The rotor of a small servo motor needs a steel core under its magnets. It's built as two packs, each 15 mm long, one turned 7.5 degrees against the other to calm the cogging. I'd like one sheet that serves both.

Datum: the shaft's axis. The shaft's seat is knurled to 9.04 mm and has one groove, 1.5 mm wide, with its floor 3.95 mm from the axis. Eight arc magnets per pack sit at an inner radius of 7.15 mm, each spanning 38 degrees and 1.6 mm thick at its edges. They are glued, and must be evenly spaced without a jig. Peak torque is 0.96 N m at up to 3,000 rpm. We need 1.2 million sheets a year.

At 1.2 million a year, a progressive die cuts the sheets and stacks them, thirty to a pack, from 0.5 mm M400-50A.

The key in the bore sits 3.75 degrees off a pole's middle. Turn one pack over and its key lies 3.75 degrees to the other side, so the same sheet gives the full 7.5 degrees on a single groove. The key is 1.45 mm wide and stays 0.05 mm off the groove's floor. The 9 mm bore presses on the 9.04 mm knurl, which takes up the play.

Outside, the core is 14.3 mm across. The magnets leave 7 degrees between them, or 0.87 mm, and a rib of 0.75 mm stands in each gap. At 0.4 mm high, the ribs space the magnets but stay far below their edges.

Four half-sheared pegs of 1 mm lock the sheets. At a radius of 5.85 mm they lie about midway between bore and rim. If every sheet had these pegs, the die would also lock each pack to the one before it. So at every thirtieth sheet a stroke of the die punches four 1 mm holes right through instead. That sheet starts a pack: its holes take the second sheet's pegs, which end 0.2 mm inside its far face, and the packs come apart at thirty. Outline, bore and key are the same on both. The program builds both sheets; its result is the one with pegs, 29 to a pack.

CAD program (build123d, mm):

```python
"""Rotor lamination."""

from math import cos, radians, sin
from build123d import *

LAMINATION_T = 0.5
LOCK_D = 1
LOCK_H = 0.3
LOCK_GRIP = 0.02
POLES, SKEW, CORE_D, CORE_BORE, RIB_W, RIB_H = 8, 7.5, 14.3, 9, 0.75, 0.4
ROTOR_LOCK_R, CORE_KEY_W, CORE_KEY_R, CORE_KEY_PLAY = 5.85, 1.5, 3.95, 0.05  # a groove in the shaft clocks both packs
ON_BASE = (Align.CENTER, Align.CENTER, Align.MIN)
CUT = Mode.SUBTRACT


def polar(r, degrees):
    return r * cos(radians(degrees)), r * sin(radians(degrees))


def rod(d, z0, z1, mode=Mode.ADD):
    """A cylinder along z at each of the current locations."""
    with Locations((0, 0, z0)):
        Cylinder(d / 2, z1 - z0, align=ON_BASE, mode=mode)


def interlocks(places):
    """Half shears: a pit below, a peg above."""
    with Locations(*places):
        rod(LOCK_D, 0, LOCK_H, CUT)
        rod(LOCK_D + LOCK_GRIP, LAMINATION_T, LAMINATION_T + LOCK_H)


def core_hole():
    """The bore with its key, which lies half the skew off a pole: the front pack goes on turned over."""
    with BuildSketch() as hole:
        Circle(CORE_BORE / 2)
        with PolarLocations(CORE_KEY_R + CORE_KEY_PLAY + 1, 1, SKEW / 2):
            RectangleRounded(2, CORE_KEY_W - CORE_KEY_PLAY, 0.2, mode=CUT)
    return hole.sketch


def rotor_locks():
    return [polar(ROTOR_LOCK_R, 45 + 90 * k) for k in range(4)]


def make_rotor_lamination(first=False):
    """The first sheet of a pack has through holes for the second one's pegs, and none of its own to hold the pack before."""
    with BuildPart() as lamination:
        with BuildSketch():
            Circle(CORE_D / 2)
            with PolarLocations(CORE_D / 2, POLES, 180 / POLES):
                Rectangle(2 * RIB_H, RIB_W)
        extrude(amount=LAMINATION_T)
        extrude(core_hole(), LAMINATION_T, mode=CUT)
        if first:
            with Locations(*rotor_locks()):
                rod(LOCK_D, 0, LAMINATION_T, CUT)
        else:
            interlocks(rotor_locks())
    return lamination.part


first_lamination = make_rotor_lamination(first=True)  # one to a pack
result = make_rotor_lamination()  # the other 29
```
